Two 37 mm bearings sit one on the other in a boss, and something has to hold their outer rings down. The boss is 53 mm across, with four M3 threads on a 45 mm circle at 45 degrees to the housing's sides.

Heights are from the top face of the upper outer ring. The boss's top is at -0.2 mm, so the ring stands proud. A bronze wheel, 60 mm across, turns above with its underside at +3.1 mm. A 28 mm hub passes down through the middle and turns too. The outer ring's solid face runs from 33.2 to 37 mm diameter; inside that is a seal, which must not be touched.

When the drive stalls, the worm can lift the spindle with about 80 N. The space holds some grease. One per stage, 200 a year.

There are 3.1 mm between the bearing and the turning wheel, so the screw heads have to disappear into the part. A flat ring 2.5 mm thick leaves 0.6 mm under the wheel, and an M3 countersink takes 1.7 mm of it.

I cut the ring by laser from 304 stainless, which needs no coating, and drill and countersink the holes in a jig. The outside is 53 mm, level with the boss. The bore is 34.5 mm: larger than the 33.2 mm seal, so the ring presses on solid steel only, and smaller than the 37 mm bearing by 1.25 mm a side, which is the lip that does the holding. The hub turns with 3.25 mm to spare.

Because the outer ring stands 0.2 mm proud, the screws draw the retainer onto the bearing before it can reach the boss. Shared by four screws, 80 N is 20 N each.

CAD program (CadQuery, mm):

```python
"""Bearing retainer."""

import math
import cadquery as cq

CLEAR = {2.5: 2.9, 3: 3.4, 4: 4.5, 5: 5.5}
SUNK_HEAD = {3: (6.72, 2), 4: (8.96, 2.5)}
BOSS_D = 53
LIP_D = 34.5
RING_PCD = 45
RETAINER_T = 2.5


def polar(radius, angle):
    return radius * math.cos(math.radians(angle)), radius * math.sin(math.radians(angle))


def circle_of(pcd, start=0, count=4):
    return [polar(pcd / 2, start + 360 * k / count) for k in range(count)]


RETAINER_HOLES = circle_of(RING_PCD, 45)


result = (
    cq.Workplane("XY")
    .circle(BOSS_D / 2)
    .circle(LIP_D / 2)
    .extrude(RETAINER_T)
    .faces(">Z")
    .workplane(origin=(0, 0, RETAINER_T))
    .pushPoints(RETAINER_HOLES)
    .cskHole(CLEAR[3], SUNK_HEAD[3][0], 90)
)
```
